This is the bottom of an egg-shaped rolling toy, 200,000 a year, used on indoor floors with the odd spill. With heights from the floor and x, y from the egg's axis, it meets a 90 mm upper shell at height 36, whose three 4.6 mm posts end at height 52 at (±25.6, -23) and (0, 35.2) and take 2.2 x 9.5 mm screws from below; it carries a gearbox 17.4 mm wide with its underside at 6.45 and screws at (±12, 0), height 15, and a 10.4 mm spring (8.8 mm inside) standing on the axis at 5.5 and pushing up to 10.5 N. Two 25 mm wheels, 7.7 mm wide, turn at (±21.75, 18), height 12.5, and a 12 mm wheel on a 2 x 10 mm pin at (0, -22), height 6, is held by a retainer screwed at (±9.8, -22), height 15, which passes up 45 N when a child leans on the toy.

Everything stands on this piece, so one moulding should locate it all. I use ABS, injection moulded with 1.5 mm walls, which thicken from height 20 to 2.7 mm at the seam so that the core draws out past the lip: it is tough, takes colour in the resin and holds tapping screws.

- The flat underside lies 4 mm above the floor. Windows of 14.5 x 27 mm clear the wheels. The 2.3 mm drain hole lies at (7, 0), between the spring and a keel, because the keels and cross ribs shut in the spring's foot: at (17.5, -18.5), where the bowl's floor is about 1 mm higher than in the middle, it would leave up to 0.95 mm of water there. Surface tension can hold water in so small a hole until the toy is shaken.
- Three tubes rise to the posts. Screw heads seat at height 50, leaving 2 mm to clamp, and a 1.2 mm socket centres each post. Webs up to height 24 brace the tubes to the wall.
- Two keels stand 0.2 mm off the gearbox's sides, and three cross ribs carry it at 6.45.
- A cross-shaped post, 7.8 mm across at its foot and reaching height 36, keeps the spring straight. Its pointed tip finds the coil.
- The small wheel's pin drops into an open cradle from above, so no side core is needed.
- A 1.5 mm lip at the seam locates the upper shell.

The part in CadQuery (millimetres):

```python
"""Lower shell. Origin: on the floor, under the middle of the egg."""

from math import atan2, degrees, hypot, radians, tan
import cadquery as cq

WALL = 1.5
RIB = 1.1
DRAFT = 0.6
SLOPE = tan(radians(DRAFT))
PLAY = 0.2  # running fits, on the diameter
SCREW_LENGTH = 9.5
PILOT_D, CLEARANCE_D = 1.8, 2.5
BOSS_D = 4.6
SCREW_GRIP = 2  # from a screw's head to the joint face
LEAD_IN = 0.3
GUSSET_LENGTH = 10
EGG_R = 45
BASE_Z = 4
SEAM_Z = 36
BOWL = [(0, BASE_Z), (19.5, BASE_Z), (36.5, BASE_Z), (43.3, 9), (44.4, 16.5), (EGG_R, SEAM_Z)]  # Bezier poles: radius, height
SEAM_REVEAL = 0.2
LIP_INNER_R = 42.3
LIP_OUTER_R = 43.55
LIP_HEIGHT = 1.5
WINDOW_X, WINDOW_WIDTH, WINDOW_LENGTH, WINDOW_RADIUS = 21.75, 14.5, 27, 1.5
SLOT_LENGTH, SLOT_WIDTH, SLOT_RADIUS = 15.5, 5.4, 2.2
NUB_R, NUB_Z, NUB_END, NUB_RADIUS = 2.8, 5.2, 6.8, 1.2
DRAIN_D, DRAIN_AT = 2.3, (7, 0)  # in the pocket that keels and seat ribs close round the spring's foot
WELLS = [(-25.6, -23), (25.6, -23), (0, 35.2)]
WELL_D = 5.6
EDGE_RADIUS = 0.3  # round the windows and the wells
WELL_SEAT_Z = 50
WELL_SOCKET = 1.2
WELL_TUBE_D, WELL_GUSSET_Z = 8.2, 24
POST_Z = WELL_SEAT_Z + SCREW_GRIP
TYRE_D = 25
AXLE_Y = 18
SMALL_D = 12
SMALL_Y, SMALL_Z = -22, SMALL_D / 2
SMALL_PIN_D, SMALL_PIN_LENGTH = 2, 10  # ISO 2338
CRADLE, CRADLE_Z = (13.2, 4.8), 8.5
RETAINER_X = 9.8
RETAINER_Z = 15
FLOOR_Z = 8  # inside the gearbox
RACK_SIZE = 14
SPRING_POST_SPAN, SPRING_POST_RIB, SPRING_POST_Z = 7.8, 1.6, 36
SPRING_POST_TIP = 5
SPRING_POST_POINT = 25
BOX_INNER = RACK_SIZE / 2 + 0.2
BOX_OUTER = BOX_INNER + WALL
BOX_BOTTOM = FLOOR_Z - WALL - 0.05
EAR_X = 12
EAR_Z = 15
EAR_BOSS_D = 5.4
KEEL_X, KEEL_Z, KEEL_END = BOX_OUTER + 0.2 + RIB / 2, 11, 13
SEAT_RIBS_Y = (-7, 7, 18)


def egg_form(poles, inset):
    """One half of the egg as a solid of revolution, inset from its outside and closed at the seam."""
    curve, seam = cq.Edge.makeBezier([cq.Vector(*pole) for pole in poles]), max(poles)[1]
    points = []
    for k in range(21):
        p, t = curve.positionAt(k / 20), curve.tangentAt(k / 20)
        x, y = p.x - t.y * inset, p.y + t.x * inset
        points.append((round(x, 4), seam if abs(y - seam) < 0.1 else y))
    return (
        cq.Workplane("YZ")
        .spline(points, tangents=[curve.tangentAt(0), curve.tangentAt(1)], scale=False)
        .lineTo(0, seam)
        .close()
        .revolve(360, (0, 0), (0, 1))
        .rotate((0, 0, 0), (0, 0, 1), 20)
    )


def bowl(inset=0):
    """The bottom of the egg, at its height over the floor."""
    return egg_form(BOWL, inset)


def pin(diameter, start, end, draft=DRAFT):
    """A round boss or core pin along Z. It has the diameter at start and narrows toward end; a negative draft widens it."""
    length, foot = abs(end - start), cq.Vector(0, 0, min(start, end))
    radii = [diameter / 2, diameter / 2 - length * tan(radians(draft))][:: 1 if end > start else -1]
    if draft:
        return cq.Workplane(obj=cq.Solid.makeCone(*radii, length, foot))
    return cq.Workplane(obj=cq.Solid.makeCylinder(diameter / 2, length, foot))


def hole(diameter, start, end, lead_in=0, draft=0):
    """The core of a hole along Z, chamfered at start."""
    core = pin(diameter, start, end, draft)
    if lead_in:
        core = core.union(pin(diameter + 2 * lead_in, start, start + (lead_in + 0.05) * (1 if end > start else -1), 45))
    return core


def pilot(start, end):
    """The cored hole in which a tapping screw cuts its thread."""
    return hole(PILOT_D, start, end, LEAD_IN, DRAFT)


def rib(length, width, edge, root):
    """An upright web with the given size at its free edge, thickening to its root"""
    spread = 2 * SLOPE * (edge - root)
    return (
        cq.Workplane("XY", origin=(0, 0, root))
        .rect(length + spread, width + spread)
        .extrude(edge - root, taper=DRAFT)
    )


def gussets(edge, root):
    """A web from each screw tube outward to the wall, thickening from its free edge to its root"""
    webs = cq.Workplane("XY")
    for x, y in WELLS:
        web = rib(GUSSET_LENGTH, RIB, edge, root).translate((hypot(x, y) + GUSSET_LENGTH / 2, 0, 0))
        webs = webs.union(web.rotate((0, 0, 0), (0, 0, 1), degrees(atan2(y, x))))
    return webs


def spring_post():
    """The cross that keeps the spring straight; its pointed tip finds the spring"""
    web = (
        cq.Workplane("XY", origin=(0, 0, BASE_Z))
        .rect(SPRING_POST_SPAN, SPRING_POST_RIB)
        .extrude(SPRING_POST_Z - BASE_Z, taper=DRAFT)
    )
    return web.union(web.rotate((0, 0, 0), (0, 0, 1), 90)).intersect(
        pin(SPRING_POST_TIP, SPRING_POST_Z, 0, -SPRING_POST_POINT)
    )


def pin_groove():
    """The room in the cradle for the small wheel's pin and the retainer's legs; the toy's weight holds the pin up against the legs"""
    return (
        cq.Workplane("YZ", origin=(0, SMALL_Y, SMALL_Z + SMALL_PIN_D - PLAY / 2))
        .slot2D(3 * SMALL_PIN_D + PLAY, SMALL_PIN_D + PLAY, 90)
        .extrude(SMALL_PIN_LENGTH / 2 + PLAY, both=True)
    )


outside, in_wall = bowl(), bowl(WALL / 2)
room = bowl(WALL).intersect(pin(2 * LIP_INNER_R, SEAM_Z, 0))

fittings = cq.Workplane("XY")
for x, y in WELLS:
    fittings = fittings.union(pin(WELL_TUBE_D, BASE_Z, SEAM_Z).translate((x, y, 0)))
fittings = fittings.union(gussets(WELL_GUSSET_Z, BASE_Z))
for side in (-1, 1):  # keels that locate the gearbox
    keel = rib(RIB, KEEL_END - SMALL_Y, KEEL_Z, BASE_Z)
    fittings = fittings.union(keel.translate((side * KEEL_X, (SMALL_Y + KEEL_END) / 2, 0)))
seat = (  # the gearbox's seat
    cq.Workplane("XY", origin=(0, 0, BASE_Z))
    .pushPoints([(0, y) for y in SEAT_RIBS_Y])
    .rect(2 * KEEL_X, RIB)
    .extrude(BOX_BOTTOM - BASE_Z)
)
fittings = fittings.union(seat)
for side in (-1, 1):
    fittings = fittings.union(pin(EAR_BOSS_D, EAR_Z, BASE_Z, -DRAFT).translate((side * EAR_X, 0, 0)))
    fittings = fittings.union(pin(BOSS_D, RETAINER_Z, BASE_Z, -DRAFT).translate((side * RETAINER_X, SMALL_Y, 0)))
fittings = fittings.union(spring_post()).intersect(in_wall)

nubs = (
    cq.Workplane(cq.Plane(origin=(0, SMALL_Y, NUB_Z), xDir=(0, 0, -1), normal=(1, 0, 0)))
    .cylinder(2 * NUB_END, NUB_R)
    .edges("%CIRCLE")
    .fillet(NUB_RADIUS)
)

lip = (  # locates the upper shell
    pin(2 * LIP_OUTER_R, SEAM_Z, SEAM_Z + LIP_HEIGHT)
    .faces(">Z")
    .edges()
    .chamfer(LEAD_IN)
    .cut(hole(2 * LIP_INNER_R, SEAM_Z, SEAM_Z + LIP_HEIGHT, draft=-DRAFT))
)

shell = outside.edges("%CIRCLE").chamfer(SEAM_REVEAL).cut(room).union(lip).union(fittings)
for x, y in WELLS:
    tube = pin(WELL_TUBE_D - 2 * SLOPE * (SEAM_Z - BASE_Z), SEAM_Z, POST_Z + WELL_SOCKET)
    shell = (
        shell.union(tube.translate((x, y, 0)))
        .cut(pin(WELL_D, 2 * BASE_Z, WELL_SEAT_Z).translate((x, y, 0)))
        .cut(pin(WELL_D, 2 * BASE_Z, 0, -DRAFT).translate((x, y, 0)))
        .cut(hole(CLEARANCE_D, WELL_SEAT_Z, POST_Z).translate((x, y, 0)))
        .cut(hole(BOSS_D + PLAY, POST_Z + WELL_SOCKET, POST_Z, LEAD_IN).translate((x, y, 0)))
    )
shell = shell.union(nubs)
shell = shell.union(rib(*CRADLE, CRADLE_Z, NUB_Z).translate((0, SMALL_Y, 0)))  # cradle for the small wheel's pin

windows = (
    cq.Workplane("XY")
    .pushPoints([(-WINDOW_X, AXLE_Y), (WINDOW_X, AXLE_Y)])
    .rect(WINDOW_WIDTH, WINDOW_LENGTH)
    .extrude(TYRE_D)
    .edges("|Z")
    .fillet(WINDOW_RADIUS)
)
drain = cq.Workplane("XY").moveTo(*DRAIN_AT).circle(DRAIN_D / 2).extrude(TYRE_D)
shell = shell.cut(windows).cut(drain)

skin = max(
    (face for face in shell.faces().vals() if face.BoundingBox().zmax < SEAM_Z),
    key=lambda face: face.BoundingBox().xlen,
)
rims = [
    edge
    for wire in skin.innerWires()
    if abs(wire.Center().x) > NUB_END or wire.Center().y > SMALL_Y / 2
    for edge in wire.Edges()
]
shell = shell.newObject(rims).fillet(EDGE_RADIUS)

slot_spread = SLOPE * NUB_Z
slot = (
    cq.Workplane("XY", origin=(0, SMALL_Y, 0))
    .placeSketch(
        cq.Sketch()
        .rect(SLOT_WIDTH + 2 * slot_spread, SLOT_LENGTH + 2 * slot_spread)
        .vertices()
        .fillet(SLOT_RADIUS + slot_spread)
    )
    .extrude(NUB_Z, taper=DRAFT)
    .mirror("XY", (0, 0, NUB_Z), union=True)
)
shell = shell.cut(slot).cut(pin_groove())
for side in (-1, 1):
    shell = shell.cut(pilot(EAR_Z, EAR_Z - SCREW_LENGTH + 0.5).translate((side * EAR_X, 0, 0)))
    shell = shell.cut(pilot(RETAINER_Z, RETAINER_Z - SCREW_LENGTH + 1).translate((side * RETAINER_X, SMALL_Y, 0)))

result = shell
```
